Four like doors close the compartments of a parcel robot, two of them hinged on the left and two on the right. Each is a folded aluminium pan, and this part closes its back. Datum: the hinge axis at half the door's height; x toward the latch, in mm.

- Pan: from x -10 to 400.5, 562 high, its edges ready for welding.
- Striker for the latch: two 4 mm rivets at x 362, 15 above and below the middle.
- Bracket of the door stay, always near the top: three 4 mm rivets at x 55, 110 and 165, at heights 232, 216 and 232.
- A rubber lip bears on the face along x 8 and 351 and at heights of ±271. It needs a smooth track.
- A pull of 150 N at the open door's edge puts 730 N on the bracket: 633 N along the liner toward the hinge and 364 N straight off it, acting 22.5 mm from its face at height 253.
- 240 a year.

As a box closed on both faces the door resists twisting, which an open pan would not, and so it meets its seal evenly. The liner is therefore a plain sheet as large as the pan, 410.5 x 562 mm, welded on round its edge. It is laser-cut from 1.5 mm aluminium 5052, with 2 mm corners.

Left and right doors would need two patterns, because the stay's bracket sits at the top of both. I cut its three holes at both ends instead. Turned upside down, one piece then fits all four doors; the spare holes stay open on the inside.

All holes are 4.1 mm for 4 mm rivets, and all lie off the lip's track. The stay's 730 N shared by three rivets is 243 N each, or about 41 MPa on the edge of a hole (4 x 1.5 mm). That is light, but the sheet alone is too weak for the pull off its face. The bracket tips about its foot's lower edge, at height 206, so each upper rivet draws with 364 x 47 / (2 x 26) = 330 N, and the one nearer the latch with 633 x 22.5 / 110 = 130 N more. So near the welded edge, these 460 N would bend the bare sheet with 460 / pi = 146 N mm per mm, or 390 MPa. With a third off for the middle rivet and the push of the foot it would still be 260 MPa, and 5052-H32 yields at 193.

So each door gets a backing plate inside the pan, behind the bracket. It is a piece of its own, which I ask of the bracket's designer: 3 mm aluminium 5052-H32, 160 x 150 mm, from x 30 to 190 and from height 128 to 278. The bracket's three rivets hold it through the liner's present holes, and their grip grows from 4.5 to 7.5 mm. They are set before the pan is welded on, so no door may be welded until its plate is there. Even with all of the 146 N mm per mm, the plate sees 6 x 146 / 3² = 97 MPa, half its yield. Its top edge bears on the liner 3 mm from the welded edge: even if it handed on all 790 N of the two upper rivets there, they would bend the liner with 790 x 3 / 160 = 15 N mm per mm, or 40 MPa.

The part in CadQuery (millimetres):

```python
"""Door liner. z = 0 is its face toward the compartment, 11 mm inside the hinge axis; heights run along y."""

import math
import cadquery as cq

SIDES = (-1, 1)
LOCKER_FRONT = -265
LOCKER_REAR = 575
DOOR_RANGE = 105
SHEET, FLOOR_Z, CEILING_Z, CHANNEL_HALF = 2, 540, 1110, 45
LOCKER_INSIDE = LOCKER_REAR - LOCKER_FRONT - 2 * SHEET
DOOR_T, DOOR_DEEP, DOOR_WIDE, DOOR_PLAY, DOOR_HEEL = 1.5, 22, 410.5, 2, 10
HINGE_BUSH = (6, 8, 12, 4, 1)
DOOR_HIGH = CEILING_Z - FLOOR_Z - 2 * (SHEET + HINGE_BUSH[4]) - DOOR_PLAY
DOOR_Z = FLOOR_Z + SHEET + HINGE_BUSH[4] + DOOR_HIGH / 2
HINGE_Y = LOCKER_INSIDE / 2 - DOOR_DEEP / 2 * math.tan(math.radians((DOOR_RANGE + 5) / 2))  # the stay stops the door 5 degrees short of the hood's edge
STAY_BLOCK = (30, 120)
STAY_T = 3
STAY_PIN = (8, 6, 12)
STAY_ON_DOOR = 110
FRICTION_WASHER = (8.2, 16, 1.2)
STAY_Z = CEILING_Z - STAY_BLOCK[0] - FRICTION_WASHER[2] - STAY_T
STAY_EAR_Z = STAY_Z - (STAY_PIN[1] - STAY_T) / 2  # the stay floats on the door's pin, and so follows its end play
STAY_RIVETS = [(-55, -18), (0, -34), (55, -18)]
LATCH = (58, 73, 13)
STRIKER_AT, STRIKER_PITCH = HINGE_Y - CHANNEL_HALF - SHEET + LATCH[2] / 2, 30

liner = (
    cq.Workplane("XY")
    .moveTo(DOOR_WIDE / 2 - DOOR_HEEL, 0)
    .rect(DOOR_WIDE, DOOR_HIGH)
    .extrude(DOOR_T)
    .edges("|Z")
    .fillet(2)
    .faces(">Z")
    .workplane(origin=(0, 0, DOOR_T))
    .pushPoints([(STRIKER_AT, s * STRIKER_PITCH / 2) for s in SIDES])
    .hole(4.1)
    .pushPoints([(STAY_ON_DOOR + x, s * (STAY_EAR_Z + y - DOOR_Z)) for s in SIDES for x, y in STAY_RIVETS])  # at both ends, for either hand; the upper three also hold the bracket's backing plate
    .hole(4.1)
)

result = liner
```
